- Carries the screw that props up an animatronic figure's torso during repairs.
- The screw is M12 x 80 and runs fore and aft. A fitter turns it forward under load, and a thin nut locks it when parked.
- The lug is held by the flat side of a fixed steel plate. The screw's axis is parallel to that side and 23.65 mm from it. The side is 29 to 35 mm high there, centred on the axis.
- Load: 2.3 kN along the screw.
- Needed: 30 a year. Outdoors, under a skin.

The screw pushes square to the lug, so the lug is a short cantilever: 2,300 N x 23.6 mm = 54 N m at its root. Mild steel plate of 12.7 mm, 28 mm high, takes that at 72 MPa. The thickness also gives the M12 thread about seven turns, which matters because the screw is turned under load.

The height of 28 mm leaves a little of the plate's side free above and below for the weld. The outer end is a half circle of 14 mm radius round the screw, which leaves 8 mm of metal about the thread and a full seat for the lock nut.

The outline and a pilot hole are made flat. The M12 thread is tapped after welding, so heat and spatter cannot spoil it. The root stops 0.05 mm short of the plate, as a welding gap.

The part in build123d (millimetres):

```python
"""Prop lug."""

from build123d import *

STOUT = 12.7
SEAM = 0.05
HIP_Y = 110
PROP_Y = 140
PROP_D = 12
LUG_R = 14
LEAD_IN = 0.5
radius = LUG_R
reach = PROP_Y - HIP_Y - STOUT / 2 - SEAM
thickness = STOUT
hole = PROP_D
root = None
seat = False

root = root or radius
with BuildPart() as plate:
    with BuildSketch():
        with BuildLine():
            CenterArc((0, 0), radius, 90, 180)
            Polyline((0, -radius), (reach, -root), (reach, root), (0, radius))
        make_face()
    extrude(amount=-thickness)
    if seat:
        CounterSinkHole(hole / 2, hole / 2 + LEAD_IN, counter_sink_angle=90)
    elif hole:
        Hole(hole / 2)

result = plate.part
```
